Base of a 29 g toy car, carrying all its works. Millimetres from ground, mid-wheelbase; nose −y.

- Rear axle Ø1.4: y20.5, z6; bushes Ø2.6, |x| 8.7–9.8, with flanges Ø3.4 out to 10.3. Wheels start at |x| 10.4.
- Drive motor Ø6×10: y14.5, z10.56, x−8.7 to 1.3.
- Turning gear pins Ø0.6×5: y18.1 and y21.7, z10.23, from x2.
- Gear cover: z10.56; screws (−3.6,23.6), (8.6,12.9); legs hold the bushes down; two tabs, y19.63–21.37, reach down to z8.56 in the axle's slots in the gearbox walls.
- Kingpins Ø1.2: (±8.6,−21.1), shoulders z4.
- Crank Ø1: (0,−20), through a 6×6×1.8 potentiometer, its corners chamfered 0.4.
- Fixed gear pins Ø0.6×6: (−4.44,−22.07), (−2.53,−25.12), (1.03,−25.63); gears from z8, 9.2, 10.4.
- Steering motor Ø4×8: (4.54,−24.82), base z3.2.
- Steering plate: z13, screws (±4.6,−13.9).
- Main board: z7, screws (±10.7,−1.5); USB-C (0,−1.5) and switch (0,7.3) face down, as do lights at (±10.2,−7.6), (±10.2,5.4) and (−7.2,−2.4).
- Lamp board: z9.4, screw (0,−29.4), peg hole Ø1.1 (3,−29.4).
- Shell: nose slot |x|<3.5, z6.2–7.5, y−32.8; tail inside y32.3, edge z5.5; lug (0,30), z3.7.
- Screws Ø1.2.
- Survives 900 mm drops.
- 100,000 yearly.

Almost every neighbour can come down from above, so I leave the seats open upward and mould the part in ABS without slides. Walls and posts lie in the core and taper by about 1°. The cavity forms the underside, and reaches up under the tongue. With the taper of the other walls, the nose wall would lean back there by 0.07 mm from the floor up to z 6.3, and trap the steel. So that face leans the other way across the tongue's width, from y −31.44 at z 6.3 to y −31.35 at z 1.4, and the cavity draws freely.

The floor is 1 mm thick, from z 1.4 to 2.4, and narrows between the wheels. Screw posts are 2.9 mm across at the tip with 0.92 mm pilot holes, which leaves 0.85 mm of wall round a 1.2 mm screw.

The drive motor lies in half-round seats of 6.04 mm. The turning gear pins run in slots 0.66 mm wide and 5.1 mm long, whose ends leave 0.1 mm of end play. Their mouths flare, so that each pin finds its way in. The rear pin's slot breaks into the axle's slot, and the cover's tabs close its front. Kingpin holes are 1.26 mm, for running play. Left square, one corner of the potentiometer's pocket would cut the steering motor's socket down to 0.17 mm, too thin to fill reliably. That corner has a 0.4 mm chamfer over its whole height, like the potentiometer's own, which leaves about 0.45 mm.

A tongue at the nose hooks into a slot in the grille, which is glued into the shell. Two buttresses stand less than 0.2 mm inside its tail, so that they share a knock from behind with the single screw.

The model, in CadQuery:

```python
"""Chassis."""

import math
import cadquery as cq

SIDES = (1, -1)
DRAFT, PIN_DRAFT = 1, 0.6  # degrees
WALL = 1
GLUE, PLAY = 0.04, 0.06  # a glue line; the running play of pivots and journals
AXLE_Y, AXLE_Z = 20.5, 6
AXLE_D = 1.4
BUSH_D = 2.6
BUSH_X = 9.8
TAIL_Z = 5.5
LUG_Y = 30
LUG_Z = 3.7
TONGUE_W, TONGUE_Z, TONGUE_Y, TONGUE_ROOT = 7, (6.3, 7.4), -32.8, -31.55
BUTTRESS_X, BUTTRESS_Y, BUTTRESS_TOP, SHELL_GAP = (3, 4.2), (29.2, 32.2, 33.2), 7.5, 0.1  # the chassis' two stops in the tail: root, face, ledge
FLOOR_Z, FLOOR_TOP = 1.4, 2.4
PILOT_D = 0.92
CLEAR_D = 1.35
HEAD_ROOM_D = 2.8
PILOT_DEPTH = 4
POST_D = 2.9
SPIGOT = 0.5
BOARD_Z = 7
BOARD_SCREWS = [(s * 10.7, -1.5) for s in SIDES]
BOARD_RESTS = [(-9.9, 12), *((s * x, y) for s in SIDES for x, y in ((8.4, -10.6), (7.4, 9.6)))]
USB_AT = (0, -1.5)
USB_SIZE = (8.94, 3.26, 5.5)
SWITCH_AT = (0, 7.3)
SWITCH_WINDOW = (7, 3)
SWITCH_DISH = 0.7
GLOW_AT = [(s * 10.2, y) for s in SIDES for y in (-7.6, 5.4)]
CHARGE_LAMP_AT = (-7.2, -2.4)
LAMP_BOARD_Z = 9.4
LAMP_BOARD_T = 0.8
LAMP_SCREW = (0, -29.4)
LAMP_PEG = (3, -29.4)
MODULE = 0.2
PINION_TEETH, WHEEL_TEETH, SECOND_TEETH, AXLE_TEETH, CRANK_TEETH = 9, 27, 12, 32, 40
GEAR_STEP = 1.2
GEAR_PIN = 0.6
END_PLAY = 0.1
GEAR_BORE = GEAR_PIN + PLAY
PIN_SEAT_D = GEAR_PIN - 0.01
STAGE = MODULE * (PINION_TEETH + WHEEL_TEETH) / 2
AXLE_STAGE = MODULE * (SECOND_TEETH + AXLE_TEETH) / 2
CRANK_STAGE = MODULE * (PINION_TEETH + CRANK_TEETH) / 2
DRIVE_MOTOR = dict(d=6, length=10, shaft=0.8, out=2.9)
SECOND_Y = AXLE_Y + 1.2  # nearly over the axle, so that the first gear's pinion stays clear of the axle gear
FIRST_Y, PIN_Z = SECOND_Y - STAGE, AXLE_Z + math.sqrt(AXLE_STAGE**2 - (SECOND_Y - AXLE_Y) ** 2)
SPLIT_Z = PIN_Z + GEAR_BORE / 2
MOTOR_Y = FIRST_Y - math.sqrt(STAGE**2 - (SPLIT_Z - PIN_Z) ** 2)
MOTOR_X, GEARBOX_X, GEARBOX_Y, GEAR_ROOM_X, GEAR_ROOM_Y = 1.3, (1.3, 7.7), (11.9, 25.9), (2.6, 6.4), (12.9, 24.9)
DRIVE_PIN_L = 5
DRIVE_PIN_X = (sum(GEAR_ROOM_X) - DRIVE_PIN_L) / 2
CRADLES_X = (-7.6, -1)
COVER_SCREWS = [(-3.6, 23.6), (8.6, 12.9)]


def stepped(start, steps):
    """The places reached by steps of a length at an angle."""
    places = [start]
    for length, angle in steps:
        places.append((places[-1][0] + length * math.cos(math.radians(angle)), places[-1][1] + length * math.sin(math.radians(angle))))
    return places[1:]


STEER_MOTOR = dict(d=4, length=8, shaft=0.7, out=1.7)
KINGPIN_X = 8.6
KINGPIN_D = 1.2
KNUCKLE_Z = (4, 7.6)
TRAIL = 0.6  # the wheels run behind their kingpins, and so centre themselves in the linkage's play
KINGPIN_Y, PIVOT_D = -AXLE_Y - TRAIL, KINGPIN_D + PLAY
CRANK_AT = (0, -20)
CRANK_FOOT_D = 1
STEER_AT = stepped(CRANK_AT, [(CRANK_STAGE, 205), (STAGE, -58), (STAGE, -8), (STAGE, 13)])  # three gear pins and the motor
STEER_GEAR_Z = [8 + k * GEAR_STEP for k in range(3)]
STEER_MOTOR_Z = 11.2
MOTOR_SEAT_Z = 7.7
STEER_PIN_Z = [z - sunk for z, sunk in zip(STEER_GEAR_Z, (3.7, 3.7, 2.8))]  # their feet; only the pin beside the motor reaches into the upper plate
PLATE_Z = 13
PLATE_SCREWS = [(s * 4.6, -13.9) for s in SIDES]
POT = 6
POT_CHAMFER = 0.4


def block(x, y, z):
    """A box between the pairs of limits."""
    return cq.Workplane().box(x[1] - x[0], y[1] - y[0], z[1] - z[0], centered=False).translate((x[0], y[0], z[0]))


def drafted(x, y, z, draft=DRAFT):
    """A wall on the limits x and y that narrows from z[0] toward z[1]."""
    lean = abs(z[1] - z[0]) * math.tan(math.radians(draft))
    width, length = abs(x[1] - x[0]), abs(y[1] - y[0])
    return (
        cq.Workplane(origin=(sum(x) / 2, sum(y) / 2, z[0]))
        .rect(width, length)
        .workplane(offset=z[1] - z[0])
        .rect(width - 2 * lean, length - 2 * lean)
        .loft(ruled=True)
    )


def post(at, d, foot, tip, draft=DRAFT):
    """A drafted post or core pin, d across at its tip."""
    height = abs(tip - foot)
    wide = d / 2 + height * math.tan(math.radians(draft))
    start, way = cq.Vector(*at, foot), cq.Vector(0, 0, tip - foot)
    return cq.Solid.makeCone(wide, d / 2, height, start, way) if draft else cq.Solid.makeCylinder(d / 2, height, start, way)


def lead_in(at, d, mouth, depth):
    """A chamfer in the mouth of an upright hole; depth is negative where the hole goes down."""
    return post(at, d, mouth, mouth + depth, 45)


def cross_bore(y, z, d, x):
    return cq.Solid.makeCylinder(d / 2, max(x) - min(x), cq.Vector(min(x), y, z), cq.Vector(1, 0, 0))


def both_sides(half):
    """A whole outline from its left half, which starts and ends on the middle line."""
    return [*half[1:-1], *((-x, y) for x, y in half[-2:0:-1])]


def axle_slot(x):
    """The way down for the rear axle."""
    r = AXLE_D / 2 + 0.15
    return (
        cq.Workplane("YZ", origin=(x[0], 0, 0))
        .moveTo(AXLE_Y - r, AXLE_Z)
        .lineTo(AXLE_Y - r - 0.1, SPLIT_Z + 1)
        .lineTo(AXLE_Y + r + 0.1, SPLIT_Z + 1)
        .lineTo(AXLE_Y + r, AXLE_Z)
        .threePointArc((AXLE_Y, AXLE_Z - r), (AXLE_Y - r, AXLE_Z))
        .close()
        .extrude(x[1] - x[0])
    )


def pin_slot(y):
    """A gear's pin runs in this slot, under the cover; its ends set the gear's end play, and its mouth is flared."""
    r = GEAR_BORE / 2
    return (
        cq.Workplane("YZ", origin=(DRIVE_PIN_X - END_PLAY / 2, 0, 0))
        .moveTo(y - r, PIN_Z)
        .lineTo(y - r, PIN_Z + 0.1)
        .lineTo(y - r - 0.5, PIN_Z + 0.6)
        .lineTo(y + r + 0.5, PIN_Z + 0.6)
        .lineTo(y + r, PIN_Z + 0.1)
        .lineTo(y + r, PIN_Z)
        .threePointArc((y, PIN_Z - r), (y - r, PIN_Z))
        .close()
        .extrude(DRIVE_PIN_L + END_PLAY)
    )


def pot_pocket():
    """The potentiometer's pocket; its corner beside the steering motor's socket is chamfered, to leave a wall there."""
    top = MOTOR_SEAT_Z + 0.1
    rings = []
    for z in (top, FLOOR_TOP):
        d = (top - z) * math.tan(math.radians(PIN_DRAFT))
        x, front, back = POT / 2 + 0.1 - d, CRANK_AT[1] - POT / 2 - 0.1 + d, CRANK_AT[1] + 4 - d
        points = [(-x, front, z), (x - POT_CHAMFER, front, z), (x, front + POT_CHAMFER, z), (x, back, z), (-x, back, z)]
        rings.append(cq.Wire.makePolygon([cq.Vector(*p) for p in points], close=True))
    return cq.Solid.makeLoft(rings, True)


def drive_seats():
    """Seats that the chassis and the gear cover share: motor, its nose and the bushes."""
    return [cross_bore(MOTOR_Y, SPLIT_Z, DRIVE_MOTOR["d"] + GLUE, (MOTOR_X - DRIVE_MOTOR["length"] - 0.1, MOTOR_X + 0.05)),
            cross_bore(MOTOR_Y, SPLIT_Z, 2.3, (MOTOR_X, GEAR_ROOM_X[0] + 0.3)),
            *(cross_bore(AXLE_Y, AXLE_Z, BUSH_D, (s * 8.4, s * 10.3)) for s in SIDES)]


ear = [(x, KINGPIN_Y + y) for x, y in ((7.2, -3.4), (9.5, -1.25), (10.2, 0), (9.5, 1.25), (7.2, 3.4))]
kingpins = [(s * KINGPIN_X, KINGPIN_Y) for s in SIDES]
floor = [(0, TONGUE_ROOT), (5, TONGUE_ROOT), (9.4, -30.6), (9.4, -29), (7.2, -28), *ear, (7.2, -13), (9, -11.8), (13, -11.8), (13, 13.4), (BUSH_X, 14), (BUSH_X, 29.8), (6, 31.7), (0, 31.7)]
chassis = (
    cq.Workplane(origin=(0, 0, FLOOR_Z))
    .polyline(both_sides(floor))
    .close()
    .extrude(FLOOR_TOP - FLOOR_Z)
    .edges("|Z")
    .fillet(0.6)
)
# valances and sills
chassis = chassis.union(
    cq.Workplane(origin=(0, 0, FLOOR_TOP))
    .polyline(both_sides([(0, TONGUE_ROOT), (4.8, TONGUE_ROOT), (9.2, -30.5), (9.2, -29.35), (4.7, -30.45), (0, -30.45)]))
    .close()
    .polyline(both_sides([(0, 30.5), (5.7, 30.5), (9.6, 28.45), (9.6, 29.7), (6, 31.6), (0, 31.6)]))
    .close()
    .pushPoints([(s * 12.3, 0.8) for s in SIDES])
    .rect(WALL, 24)
    .extrude(2.4, taper=DRAFT)
)

# Nose: post for the lamp board, with the tongue that holds the shell
chassis = (
    chassis.union(post(LAMP_SCREW, POST_D, FLOOR_TOP, LAMP_BOARD_Z))
    .union(drafted((-5, 5), (LAMP_SCREW[1] - 0.7, LAMP_SCREW[1] + 0.7), (FLOOR_TOP, LAMP_BOARD_Z)))
    .union(post(LAMP_PEG, 0.9, LAMP_BOARD_Z, LAMP_BOARD_Z + LAMP_BOARD_T))
    .union(drafted((-TONGUE_W / 2, TONGUE_W / 2), (TONGUE_ROOT, LAMP_SCREW[1]), (FLOOR_TOP, TONGUE_Z[1])))
)
root_x = (TONGUE_W - 0.9) / 2
tip_x = root_x - 2 * math.tan(math.radians(10))
tongue = (
    cq.Workplane(origin=(0, TONGUE_Y, TONGUE_Z[0]))
    .polyline([(-tip_x, 0), (tip_x, 0), (root_x, 2), (-root_x, 2)])
    .close()
    .extrude(TONGUE_Z[1] - TONGUE_Z[0])
    .edges("<Y and >Z")
    .chamfer(0.25)
)
chassis = chassis.union(tongue)
chassis = chassis.cut(drafted((-TONGUE_W / 2 - 0.1, TONGUE_W / 2 + 0.1), (TONGUE_Y - 0.2, TONGUE_ROOT + 0.2), (FLOOR_Z, TONGUE_Z[0])))  # the cavity's steel under the tongue, which draws down

# Steering: kingpin eyes, gear posts, motor socket, potentiometer pocket, posts for the upper plate
for at in kingpins:
    chassis = chassis.union(post(at, POST_D, FLOOR_TOP, KNUCKLE_Z[0]))
for at, z in zip(STEER_AT, STEER_GEAR_Z):
    chassis = chassis.union(post(at, 2.4, FLOOR_TOP, z - 0.05))
chassis = chassis.union(post(STEER_AT[3], STEER_MOTOR["d"] + 2 * WALL, FLOOR_Z, MOTOR_SEAT_Z))
chassis = chassis.union(block((-POT / 2 - 1.1, POT / 2 + 1.1), (CRANK_AT[1] - POT / 2 - 1.1, CRANK_AT[1] + 2), (FLOOR_TOP, FLOOR_TOP + 1.3)))
for at in PLATE_SCREWS:
    chassis = chassis.union(post(at, POST_D, FLOOR_TOP, PLATE_Z))
for at in BOARD_SCREWS:
    chassis = chassis.union(post(at, POST_D, FLOOR_TOP, BOARD_Z))
for at in BOARD_RESTS:
    chassis = chassis.union(post(at, 1.2, FLOOR_TOP, BOARD_Z))

# Rear drive: gearbox walls, motor cradles and end stop, bush walls, posts for the cover, seat of the shell's lug
chassis = chassis.union(drafted((GEARBOX_X[0] - 0.1, GEARBOX_X[1] + 0.1), (GEARBOX_Y[0] - 0.1, GEARBOX_Y[1] + 0.1), (FLOOR_TOP, SPLIT_Z), 0.7))
for x in CRADLES_X:
    chassis = chassis.union(drafted((x - 0.6, x + 0.6), (MOTOR_Y - 4, MOTOR_Y + 4), (FLOOR_TOP, SPLIT_Z)))
chassis = chassis.union(drafted((-BUSH_X, CRADLES_X[0]), (MOTOR_Y - 0.7, MOTOR_Y + 0.7), (FLOOR_TOP, SPLIT_Z - 1.8), 0.6))
for s in SIDES:
    chassis = chassis.union(drafted((s * (BUSH_X - 1.1), s * BUSH_X), (AXLE_Y - 2.4, AXLE_Y + 2.4), (FLOOR_TOP, AXLE_Z), 0.7))
for at in COVER_SCREWS:
    chassis = chassis.union(post(at, POST_D, FLOOR_TOP, SPLIT_Z + SPIGOT))
chassis = chassis.union(post((0, LUG_Y), 4.6, FLOOR_Z, LUG_Z))
for s in SIDES:  # buttresses: the shell's tail drops over them, so that knocks pass by its lug
    buttress_x = [s * x for x in BUTTRESS_X]
    buttress = drafted(buttress_x, BUTTRESS_Y[:2], (FLOOR_Z, BUTTRESS_TOP), 0.6).faces(">Z").edges(">Y").chamfer(0.5)
    chassis = chassis.union(buttress)
    chassis = chassis.union(drafted(buttress_x, BUTTRESS_Y[::2], (FLOOR_Z, TAIL_Z - SHELL_GAP), 0.6))

chassis = chassis.cut(drafted(GEAR_ROOM_X, GEAR_ROOM_Y, (SPLIT_Z + 1, FLOOR_TOP), 0.6))
chassis = chassis.cut(axle_slot((GEARBOX_X[0] - 0.3, GEARBOX_X[1] + 0.3)))
for seat in drive_seats():
    chassis = chassis.cut(seat)
for y in (FIRST_Y, SECOND_Y):
    chassis = chassis.cut(pin_slot(y))
chassis = chassis.cut(pot_pocket())
can_foot = STEER_MOTOR_Z - STEER_MOTOR["length"]
chassis = chassis.cut(post(STEER_AT[3], STEER_MOTOR["d"] + GLUE, MOTOR_SEAT_Z + 0.1, can_foot, PIN_DRAFT))
chassis = chassis.cut(post(STEER_AT[3], STEER_MOTOR["d"] - 1, can_foot, FLOOR_TOP))
slit = drafted((-0.8, 0.8), (0, 3.4), (MOTOR_SEAT_Z + 0.1, FLOOR_TOP))  # slit for the leads
chassis = chassis.cut(slit.rotate((0, 0, 0), (0, 0, 1), -15).translate((*STEER_AT[3], 0)))
for at, z, foot in zip(STEER_AT, STEER_GEAR_Z, STEER_PIN_Z):
    chassis = chassis.cut(post(at, PIN_SEAT_D, z, foot, 0))
    chassis = chassis.cut(lead_in(at, PIN_SEAT_D, z, -0.2))
for at in kingpins:
    chassis = chassis.cut(post(at, PIVOT_D, KNUCKLE_Z[0], FLOOR_Z, 0))
    chassis = chassis.cut(lead_in(at, PIVOT_D, KNUCKLE_Z[0], -0.2))
chassis = chassis.cut(lead_in(CRANK_AT, CRANK_FOOT_D + PLAY, FLOOR_TOP, -0.2))
for at, top in [(LAMP_SCREW, LAMP_BOARD_Z), *((p, PLATE_Z) for p in PLATE_SCREWS), *((p, BOARD_Z) for p in BOARD_SCREWS), *((p, SPLIT_Z + SPIGOT) for p in COVER_SCREWS)]:
    chassis = chassis.cut(post(at, PILOT_D, top + 0.1, top - PILOT_DEPTH, PIN_DRAFT))
chassis = chassis.cut(block((-1.7, 1.7), (LUG_Y - 2.6, 33), (LUG_Z, 6)))
chassis = chassis.cut(post((0, LUG_Y), HEAD_ROOM_D, FLOOR_Z, LUG_Z - WALL))

# through the floor
chassis = chassis.cut(
    cq.Workplane(origin=(0, 0, FLOOR_Z))
    .pushPoints([(0, LUG_Y)])
    .circle(CLEAR_D / 2)
    .pushPoints([CRANK_AT])
    .circle((CRANK_FOOT_D + PLAY) / 2)
    .pushPoints([USB_AT])
    .slot2D(USB_SIZE[0] + 0.4, USB_SIZE[1] + 0.4)
    .pushPoints(GLOW_AT)
    .slot2D(5, 2.4, 90)
    .pushPoints([CHARGE_LAMP_AT])
    .circle(0.6)
    .extrude(LUG_Z - FLOOR_Z)
)
chassis = chassis.cut(
    cq.Workplane(origin=(*SWITCH_AT, FLOOR_Z))
    .rect(*SWITCH_WINDOW)
    .extrude(LUG_Z - FLOOR_Z)
    .edges("|Z")
    .fillet(1)
)
# a dish for the fingertip
dish = cq.Sketch().rect(SWITCH_WINDOW[0] + 2 * SWITCH_DISH, SWITCH_WINDOW[1] + 2 * SWITCH_DISH).vertices().fillet(1 + SWITCH_DISH)
chassis = chassis.cut(cq.Workplane(origin=(*SWITCH_AT, FLOOR_Z)).placeSketch(dish).extrude(SWITCH_DISH, taper=45))

result = chassis
```
